- Tilting part of a robot's wrist. It holds the last reducer and encloses the gears that drive it.
- Datum: where tilt axis J5 (y) crosses tool axis J6 (x), in mm.
- J5 reducer's output face at y −30: 60 diameter, entering 3; eight M5 on 44, screwed from inside.
- Bearing trunnion at y 40: 56 spigot, six M4 on 66.
- J6 reducer at x 56: flange 79, pilot 48 and 20 deep, six M4 on 71.
- Two mitre gears, 32 in diameter, mesh at the crossing; they run in grease that must stay in and be renewable.
- It swings ±108° in a fork 84 wide, whose rear wall is 79 behind J5.
- Peak torque: J5 74 N m, J6 34 N m. Payload 12 kg.
- Oil mist; 400 a year.

Two short cylinders crossing at right angles enclose the gears and carry all three faces. Weight here loads every joint behind it, so the body is A356. Sand casting round an L-shaped core forms the gear room at little tooling cost.

The cylinder along J5 is 76 mm in diameter and stands 2 mm inside the fork at the trunnion's side. Its radius of 38 mm swings well clear of the rear wall. The gear room is bored to 56 mm, which leaves a 10 mm wall, with the trunnion's M4 threads in the middle of it. An 8 mm floor takes the J5 screws: their peak load is 74 / 0.022 = 3.4 kN, shared by eight.

The nose is 80 mm in diameter, just over the J6 flange. Pilot and gear way are bored from this one side, so the reducer goes in with its mitre gear already on. Two M10 × 1 ports, one behind the gears and one before them, let fresh grease push out the old.

The model, in CadQuery:

```python
"""Wrist body."""

import math
import cadquery as cq

LEAD = 0.5  # lead-in of seats
MARK = (28, 8)
SMALL_MARK = (12, 5)
M5_CLEAR = 5.5
# strain wave, size 20
R5_FLANGE, R5_OUT_Z, R5_OUT_D, R5_OUT_PCD, R5_OUT_N = 9, 35, 60, 44, 8
# strain wave, size 17, built alike
R6_PCD, R6_N, R6_PILOT, R6_DEPTH = 71, 6, 48, 20
SPIGOT = 3  # each output enters its link so far
BODY_HALF = 56
WRIST_R, WRIST_FAR, WRIST_BORE, WRIST_NOSE_R, J6_SEAT = 38, 40, 56, 40, 56
J5_SEAT = -BODY_HALF - R5_FLANGE
WRIST_FLOOR = -22
TRUNNION_PCD = 66
# grease goes in behind the mitre gears and out before them
WRIST_PORTS = [("ZY", (-36.5, 0, 0)), ("XY", (28, 0, 29.5))]
J5_FACE = J5_SEAT + R5_OUT_Z


def turned(face, profile):
    """Bodies of revolution through (diameter, z), one at each point of a face."""
    body = (
        cq.Workplane("XZ")
        .polyline([(d / 2, z) for d, z in profile])
        .close()
        .revolve(360, (0, 0, 0), (0, 1, 0))
        .val()
    )
    return face.eachpoint(lambda loc: body.moved(loc), True)


def seat(face, d, depth):
    """A bore with a lead-in."""
    return turned(face, [(0, 0), (d + 2 * LEAD, 0), (d, -LEAD), (d, -depth), (0, -depth)])


def tapped(face, d, drill, pitch, depth):
    deep = depth + 2 * pitch
    tip = deep + drill / 2 * math.tan(math.radians(20))
    return turned(
        face,
        [(0, 0), (d, 0), (d, -depth), (drill, -depth), (drill, -deep), (0, -tip)],
    )


# Faces, with z pointing out of them
trunnion_face = cq.Workplane("ZX", origin=(0, WRIST_FAR, 0))
reducer_face = cq.Workplane("XZ", origin=(0, J5_FACE - SPIGOT, 0))
output_face = cq.Workplane("XZ", origin=(0, J5_FACE, 0))
nose_face = cq.Workplane("YZ", origin=(J6_SEAT, 0, 0))

# Body
nose_profile = (
    cq.Sketch()
    .polygon(
        [
            (0, 0),
            (J6_SEAT, 0),
            (J6_SEAT, WRIST_NOSE_R),
            (42, WRIST_NOSE_R),
            (38, 32),
            (0, 30),
            (0, 0),
        ]
    )
    .vertices(cq.selectors.NearestToPointSelector((38, 32, 0)))
    .fillet(3)
    .reset()
    .vertices(cq.selectors.NearestToPointSelector((42, WRIST_NOSE_R, 0)))
    .fillet(2)
    .reset()
)
nose = cq.Workplane("XY").placeSketch(nose_profile).revolve(360, (0, 0, 0), (1, 0, 0))
wrist = (
    cq.Workplane("XZ", origin=(0, J5_FACE - 6.5, 0))
    .circle(WRIST_R)
    .extrude(-(WRIST_FAR - J5_FACE + 6.5))
    .union(nose)
)

# Gear room and trunnion screws
wrist = wrist.cut(seat(trunnion_face, WRIST_BORE, WRIST_FAR - WRIST_FLOOR))
wrist = wrist.cut(tapped(trunnion_face.polarArray(TRUNNION_PCD / 2, 0, 360, 6), 4, 3.3, 0.7, 10))

# Reducer face, J5 output seat, screws and zero mark
wrist = wrist.cut(reducer_face.circle(WRIST_R + 1).extrude(7 - SPIGOT))
wrist = wrist.cut(seat(reducer_face, R5_OUT_D, SPIGOT))
wrist = wrist.cut(
    output_face.polarArray(R5_OUT_PCD / 2, 180 / R5_OUT_N, 360, R5_OUT_N)
    .circle(M5_CLEAR / 2)
    .extrude(-9)
)
wrist = wrist.cut(
    cq.Workplane("XZ", origin=(0, J5_FACE - SPIGOT, WRIST_R - 5 + MARK[0] / 2))
    .rect(MARK[1], MARK[0])
    .extrude(-6)
    .edges("|Y")
    .fillet(MARK[1] / 2 - 0.5)
)

# J6 pilot, mitre gear way, reducer screws and zero mark
wrist = wrist.cut(seat(nose_face, R6_PILOT, R6_DEPTH + 2))
wrist = wrist.cut(
    cq.Workplane("YZ", origin=(J6_SEAT - R6_DEPTH - 2, 0, 0)).circle(43 / 2).extrude(-18)
)
wrist = wrist.cut(tapped(nose_face.polarArray(R6_PCD / 2, 0, 360, R6_N), 4, 3.3, 0.7, 10))
wrist = wrist.cut(
    cq.Workplane("YZ", origin=(J6_SEAT, 0, -(WRIST_NOSE_R - 4 + SMALL_MARK[0] / 2)))
    .rect(SMALL_MARK[1], SMALL_MARK[0])
    .extrude(-6)
    .edges("|X")
    .fillet(SMALL_MARK[1] / 2 - 0.5)
)

# Grease ports
for plane, at in WRIST_PORTS:
    wrist = wrist.cut(cq.Workplane(plane, origin=at).circle(16 / 2).extrude(4))
    wrist = wrist.cut(tapped(cq.Workplane(plane, origin=at), 10, 9, 1, 12))

result = wrist
```
